- A soft filler that stops heavy items rattling in a pool robot. The same piece has to serve two places.
- Place one: on top of a battery pack, 58 x 72 mm and 159 g, under a rigid strap 16 mm wide that crosses the 58 mm side. The gap is 1.4 mm.
- Place two: on a steel bar, 70 x 30 mm and 0.26 kg, under a fixed plastic cover. The gap is 1.1 mm.
- Both gaps vary by a few tenths with the mouldings and the pack.
- The battery must not be pressed hard.
- It must stay where it is put while the strap or cover goes on.
- Both places are dry, and may reach 70 °C in the sun.
- One battery and two bars in each robot: 900,000 pieces a year.

Varying gaps and a battery that mustn't be pressed hard ask for foam rather than a rib or a rubber block. Foam gives way by tenths of a millimetre with little change in force.

I take sheet 2 mm thick. Under the strap it is squeezed to 1.4 mm, by 30%; under the cover to 1.1 mm, by 45%. Both still press if the gap grows by a few tenths, provided that the foam springs back after heat. A common polyethylene foam can keep half its squeeze for good at 70 °C: under the strap 1.7 mm would be left, and a gap grown by 0.3 mm would leave it loose. So the sheet is to be a soft microcellular polyurethane, with a compression set of at most 10% at 70 °C; it then loses less than 0.1 mm in either place.

The outline follows the tighter place, the strap: 15 mm wide, so that it stays hidden under the 16 mm strap, and 50 mm long, 4 mm short of the pack's edge at each end. That also fits on the 70 x 30 mm bar, so one die cuts all three pads.

The sheet is self-adhesive, which holds the pad during assembly. Corners are rounded by 2 mm, so they don't peel. Cutting on a steel-rule die costs next to nothing a piece.

The part in OpenSCAD (millimetres):

```openscad
// Battery pad.

$fn = 96;

BATTERY = [58, 72, 22];  // three 18650 cells side by side, with their protection board, in a sleeve
STRAP_W = 16;
FOAM_T = 2;

module oblong(width, length, radius = 0) {
    offset(r = radius)
        square([width - 2 * radius, length - 2 * radius], center = true);
}

module foam_outline() {
    oblong(BATTERY[0] - 8, STRAP_W - 1, 2);
}

linear_extrude(height = FOAM_T)
    foam_outline();
```
